Each of the microscope's two stage screws turns in a pair of angular contact bearings, and something has to clamp those into their housing. We need 20 a year.

The bearings are 28 mm across, and their inner rings are 17.1 mm outside. The outer rings stand 0.2 mm proud of the housing's face, which is 60 mm square and has four M4 threads on a 33 mm square round the screw's axis. The 16 mm screw passes through the middle and turns.

A urethane buffer ring, 28 mm outside and 19 mm inside, is glued to the front of this part, and the ball nut runs into it at the end of travel. Thrust reaches 138 N at motor stall. Reckon with 1 kN of clamp force from each screw.

The part may press only on the outer rings. A 23 mm bore leaves a 2.5 mm wide band on them and stays 3 mm clear of the inner ring. The same band, on the other face, carries the buffer.

Thickness comes from the clamp force, not from the 138 N. The rings stand proud, so the plate never touches the housing, and four screws at 1 kN bend it over an arm of about 8 mm. At 6 mm thick, the 23 mm of plate left beside the bore sees about 120 MPa, which S235 bears. A 3 mm plate would see four times as much and stay bent, and the preload would be lost.

The outline is 46 mm square with 5 mm corner radii, which leaves 6.5 mm from each hole's centre to the edge and fits inside the housing's face. It is laser-cut from plate, its 4.5 mm holes are drilled, and it is blackened, since paint would creep under the clamp.

The model, in CadQuery:

```python
"""Bearing retainer."""

import cadquery as cq

CLEARANCE = {3: 3.4, 4: 4.5, 5: 5.5, 6: 6.6, 8: 9, 10: 11}
BEARING_LIP = 23
RETAINER = 46
RETAINER_T = 6
RETAINER_HOLES = 33

result = (
    cq.Workplane("XY")
    .box(RETAINER, RETAINER, RETAINER_T, centered=(True, True, False))
    .edges("|Z")
    .fillet(5)
    .faces(">Z")
    .workplane(origin=(0, 0, RETAINER_T))
    .hole(BEARING_LIP)
    .faces(">Z")
    .workplane(origin=(0, 0, RETAINER_T))
    .rarray(RETAINER_HOLES, RETAINER_HOLES, 2, 2)
    .hole(CLEARANCE[4])
)
```
